- Rear cap of a small robot's head. It comes off for work on camera and tilt servo.
- Datum: the shell's rear edge (seam), its lower rim and the mid-plane.
- Shell at the seam: an arch 92 mm wide and 57.5 mm high, corner radius about 39 mm, wall 2.5 mm.
- Shell's M3 inserts: 4 mm long, at ±34 mm, 7 mm above the rim, in blocks that reach up to 11.2 mm.
- Tilt servo: its tail lugs reach 8.6 mm behind the seam, up to 1.3 mm above the rim, within ±14.5 mm.
- Servo bracket: reaches 5 mm behind the seam, from 2 mm above the rim upward. With its screw heads it lies within ±19.2 mm.
- The robot falls often, so nothing should stick out.
- Quantity: five a year.

The cap continues the shell's arch and rounds it off, so it is printed in PA12, a form that sheet could follow only with a press tool.

It is 10 mm deep with a 2.5 mm back wall. That leaves 7.5 mm inside, enough for the bracket but not for the servo's lugs at 8.6 mm. An opening 41 mm wide and 10 mm high in the lower edge lets the lugs through and clears the screw heads by 1.3 mm a side.

A lip 1.6 mm thick reaches 3 mm into the shell with 0.5 mm of play and guides the cap on. It starts 15.4 mm above the rim, clear of the insert blocks.

The lip's body runs on back inside the cap and ends 3 mm short of the rear face, which puts its square edge 0.5 mm under the rounded skin. If it ended 2 mm short, that edge would stand 0.2 mm out along the arch.

Two screws hold the cap and also locate it: their 3.2 mm holes leave 0.1 mm a side, so they bear before the lip does. Each grips 4 mm of solid pad, so an M3 × 8 fills its 4 mm insert, and the head lies 3 mm below the rear face.

The model, in build123d:

```python
"""Head back. Rear cap, guided into the shell by a lip. The seam is at y = 14 and +y is rearward; z = 0 is the lower rim, x = 0 the mid-plane"""

from types import SimpleNamespace as Sizes
from build123d import *

SMALL = Sizes(name="Small", nose=12, tail=32.5, body=12.5, crown=11, face=14.5, case=17.75, seat=17, horn=20.5, horn_d=22, hub_d=8,
              circle=16, bolt=2, lug_x=15, lug_y=(5, -12, -29), end_x=8.5, end_y=-35.8, socket_y=-20)
CLEAR = {2: 2.2, 2.5: 2.7, 3: 3.2}
SHEET = 2
HEAD = Sizes(w=92, front=-31, seam=14, back=24, low=520, top=577.5, r=(34, 40), edge=9, wall=2.5, relief=1)   # the arch gets rounder toward the back
BACK_SCREW = (34, 527)
BOSS_D = 8.4
Y = Vector(0, 1, 0)
ON = (Align.CENTER, Align.CENTER, Align.MIN)


def block(x, y, z, mode=Mode.ADD):
    """A box between three pairs of limits."""
    with Locations((sum(x) / 2, sum(y) / 2, sum(z) / 2)):
        Box(abs(x[1] - x[0]), abs(y[1] - y[0]), abs(z[1] - z[0]), mode=mode)


def both(width):
    return -width / 2, width / 2


def drill(d, mouths, into, depth):
    """Plain holes from their mouths along a direction."""
    with Locations(*[Plane(tuple(m), z_dir=into) for m in mouths]):
        Cylinder(d / 2, depth, align=ON, mode=Mode.SUBTRACT)


def wall_y(y):
    """Sketch plane across Y: its axes are x and z, and it looks toward -y."""
    return Plane.XZ.offset(-y)


def dome(inset, y0, y1, round_end=None):
    """The head's arched body between y0 and y1, `inset` under its skin; z = 0 is the lower rim."""
    with BuildPart() as body:
        for y in (y0, y1):
            with BuildSketch(wall_y(y)) as arch:
                Rectangle(HEAD.w - 2 * inset, HEAD.top - HEAD.low - inset, align=(Align.CENTER, Align.MIN))
                fillet(arch.vertices().group_by(Axis.Y)[-1], HEAD.r[0] + (HEAD.r[1] - HEAD.r[0]) * (y - HEAD.front) / (HEAD.back - HEAD.front) - inset)
        loft(ruled=True)
        if round_end is not None:
            fillet([e for e in body.faces().sort_by(Axis.Y)[round_end].edges() if e.center().Z > 1], HEAD.edge - inset)
    return body.part


BACK_GRIP, LIP_L, LIP_PLAY, LIP_T = 4, 3, 0.5, 1.6

x, z = BACK_SCREW[0], BACK_SCREW[1] - HEAD.low
with BuildPart() as lip:
    add(dome(HEAD.wall + LIP_PLAY, HEAD.seam - LIP_L, HEAD.back - 3))   # its square end stays under the cap's rounded skin
    add(dome(HEAD.wall + LIP_PLAY + LIP_T, HEAD.seam - LIP_L, HEAD.back - 3), mode=Mode.SUBTRACT)
    block(both(HEAD.w), (HEAD.seam - LIP_L, HEAD.back), (0, z + BOSS_D), Mode.SUBTRACT)
with BuildPart() as cap:
    add(dome(0, HEAD.seam - LIP_L, HEAD.back, -1))
    add(dome(HEAD.wall + LIP_PLAY + LIP_T / 2, HEAD.seam - LIP_L, HEAD.back - HEAD.wall, -1), mode=Mode.SUBTRACT)
    split(bisect_by=wall_y(HEAD.seam), keep=Keep.BOTTOM)
    add(lip.part)
    block(both(2 * (SMALL.face + SHEET + 4)), (HEAD.seam, HEAD.back), (0, 10), Mode.SUBTRACT)
    with BuildSketch(wall_y(HEAD.back - 1)):
        with Locations((-x, z), (x, z)):
            Circle(BOSS_D / 2 + 0.5)
    extrude(amount=HEAD.back - 1 - HEAD.seam)
    drill(CLEAR[3], [(s * x, HEAD.seam, z) for s in (-1, 1)], Y, HEAD.edge)
    drill(6.2, [(s * x, HEAD.seam + BACK_GRIP, z) for s in (-1, 1)], Y, HEAD.edge)

result = cap.part
```
